Positions run along the axis from the motor's mounting face, positive to the rear.

- Carries a stepper motor's rotor and drives a clamp coupling, which needs a plain 5 h6 end standing out 24 mm.
- Two ball bearings of 5 mm bore, pressed on: from -1 to 4, and from 50.55 to 55.55.
- Rotor pack from 12.3 to 46.3: steel cores of 5.11 mm bore, pressed on from the rear, and two axially magnetised discs of 5.3 mm bore. It must stop at 12.3 by itself.
- Spacers, 5.1 mm bore, reach to the bearings; at the pack the front one opens to 6.2 mm for 1.2 mm, the rear one to 5.8 for 0.3.
- A magnet hub of 5.03 mm bore is bonded on from 60 to 63.5.
- Loads: 28 N sideways at -12, 10 N endways, 0.63 N m.
- The rotor is ground on this shaft.
- 20,000 a year.

The magnets push flux along the axis, and a magnetic shaft would carry part of it past the air gap. Stainless 303 is practically non-magnetic and turns well.

It is turned from 6 mm bar. The bar's own diameter remains as a collar 1 mm long, ending at 12.3, against which the first core is pressed. Behind it a knurl of 5.2 mm grips the cores' 5.11 mm bores and still passes through the magnets. A 0.4 mm taper at its rear leads the cores on.

The journals are ground to 5.004 mm for a light press in the bearings, while both ends stay at 5.0, so the bearings need little force up to their seats. Bending at the front bearing's centre is 28 x 13.5 = 378 N mm, or 31 MPa; the torque adds 26 MPa of shear. Both are low for this steel.

60° centre holes in both ends serve the grinding of the journals and later of the rotor.

The model, in CadQuery:

```python
"""Shaft."""

from math import radians, tan
import cadquery as cq

FLANGE_L = 12.0
BOSS_H = 2.0
LIP = 1.0
BEARING_W = 5.0
SHEET_T, STATOR_SHEETS = 0.5, 69
STACK_L = SHEET_T * STATOR_SHEETS
SHAFT_D, SHAFT_OUT, SHAFT_END, SHAFT_CHAMFER = 5.0, 24.0, 63.5, 0.3  # NEMA 17 shaft, 5 h6
CENTRE_HOLE_D, CENTRE_ANGLE = 2.4, 60
KNURL_D = 5.2
KNURL_LEAD_IN = 0.4
SHAFT_COLLAR_D, SHAFT_COLLAR_L = 6.0, 1.0  # the first core is pressed against it
BEARING_JOURNAL_D = 5.004  # k5
CORE_SHEETS = 15
MAGNET_T = 2.0
CORE_L = CORE_SHEETS * SHEET_T
ROTOR_Y, ROTOR_L = 12.3, 4 * CORE_L + 2 * MAGNET_T
SHIELD_Y = FLANGE_L + STACK_L
REAR_SEAT_FLOOR = 10.8
WASHER_FITTED = 1.75
FRONT_BEARING_Y = LIP - BOSS_H
REAR_BEARING_Y = SHIELD_Y + REAR_SEAT_FLOOR - WASHER_FITTED - BEARING_W
JOURNALS = FRONT_BEARING_Y, REAR_BEARING_Y + BEARING_W  # their outer ends


def lathe(profile):
    """Revolves a profile of (radius, height) points."""
    return cq.Workplane("XZ").polyline(profile).close().revolve(360, (0, 0, 0), (0, 1, 0))


r, tight, c, centre = SHAFT_D / 2, BEARING_JOURNAL_D / 2, SHAFT_CHAMFER, CENTRE_HOLE_D / 2 / tan(radians(CENTRE_ANGLE / 2))
shaft = lathe([
    (0, centre - SHAFT_OUT), (CENTRE_HOLE_D / 2, -SHAFT_OUT), (r - c, -SHAFT_OUT), (r, c - SHAFT_OUT),
    (r, JOURNALS[0] - c), (tight, JOURNALS[0]), (tight, ROTOR_Y - SHAFT_COLLAR_L),
    (SHAFT_COLLAR_D / 2, ROTOR_Y - SHAFT_COLLAR_L), (SHAFT_COLLAR_D / 2, ROTOR_Y), (KNURL_D / 2, ROTOR_Y),
    (KNURL_D / 2, ROTOR_Y + ROTOR_L), (tight, ROTOR_Y + ROTOR_L + KNURL_LEAD_IN), (tight, JOURNALS[1]), (r, JOURNALS[1] + c),
    (r, SHAFT_END - c), (r - c, SHAFT_END), (CENTRE_HOLE_D / 2, SHAFT_END), (0, SHAFT_END - centre),
])

result = shaft
```
